- When a robot's front rocker swings too far, it strikes a polyurethane ring. This part holds that ring out from the hull.
- Datum: the outer face of a 10 mm steel carrier plate, which has a 22.4 mm hole for this part, its middle 21 mm from the plate's nearest edge. A sealed hull wall lies right behind the plate.
- The ring is 38 mm outside and 20 mm wide, and its 19.4 mm bore grips a 20 mm pin. Its middle must stand 95 mm out, in the plane of the rocker.
- Blows reach 15 kN, square to the axis, from either side.
- The ring is pushed on by hand force and must not work its way off.
- Mud, water and stones. 160 a year.

It is a cantilever, so the root decides. 15,000 N × 95 mm on a 36 mm diameter gives 1,425,000 / 4,580 = 311 MPa, under the 345 MPa yield of S355 at this thickness, a steel that also welds readily to the plate.

The load reaches the plate only through the weld. A square foot would take only a fillet, and the plate's edge, 3 mm away, would keep that to a 3 mm leg with a 2.1 mm throat: 1,425,000 / (π × 18² × 2.1) = 666 MPa. So the foot has a 5 mm × 45° bevel where it meets the plate, to be filled with weld and capped out to 40 mm diameter. That ring, 26 mm inside and 40 mm outside, sees 1,425,000 / 5,160 = 276 MPa.

The bending moment falls toward the tip, and so does the diameter: 36 mm from the bevel to 8 mm out, then a taper to 26 mm at the ring. The step from 26 down to the ring's 20 mm seat is the shoulder it rests against, 85 mm out. At the other end a 23 mm lip with a 2 mm chamfer lets the rubber slip over and then keeps it on.

A 22 mm pilot, 6 mm long, centres the peg in the plate for welding and stops 4 mm short of the hull wall. Everything is round about one axis, so it is turned from bar.

The model, in OpenSCAD:

```openscad
// Stop peg. It is let into the carrier and welded. Its ring stands in the rocker's plane and takes blows of up to 15 kN.

$fn = 96;
HULL_X = 220;
CARRIER_T = 10;
CARRIER_X = HULL_X + CARRIER_T;
TRACK_X = 325;
PLATE_T = 20;

// Diameter and length
PEG_ROOT = [36, 8];
PEG_LIP = [23, 4];
PEG_PILOT = [22, 6];

// Diameter
PEG_NECK = 26;
PEG_RING = 20;

PEG_BEVEL = 5;  // at 45 degrees, filled with weld and capped out to a diameter of 40

MIDDLE = TRACK_X - CARRIER_X;
low = MIDDLE - PLATE_T / 2;
high = MIDDLE + PLATE_T / 2;

root = PEG_ROOT[0];
foot = PEG_ROOT[1];
lip = PEG_LIP[0];
lip_l = PEG_LIP[1];
pilot = PEG_PILOT[0];
pilot_l = PEG_PILOT[1];

// Half the section of a round piece, from corners [diameter, z] or [diameter, z, chamfer].
module section(corners) {
    n = len(corners);
    spots = [for (c = corners) [c[0] / 2, c[1]]];
    polygon([
        for (k = [0 : n - 1])
            each len(corners[k]) > 2
                ? [for (p = [spots[(k + n - 1) % n], spots[(k + 1) % n]])
                    spots[k] + (p - spots[k]) / norm(p - spots[k]) * corners[k][2]]
                : [spots[k]]
    ]);
}

rotate_extrude()
    section([
        [0, -pilot_l],
        [pilot, -pilot_l, 0.8],
        [pilot, 0],
        [root, 0, PEG_BEVEL],
        [root, foot],
        [PEG_NECK, low],
        [PEG_RING, low],
        [PEG_RING, high],
        [lip, high],
        [lip, high + lip_l, 2],
        [0, high + lip_l]
    ]);
```
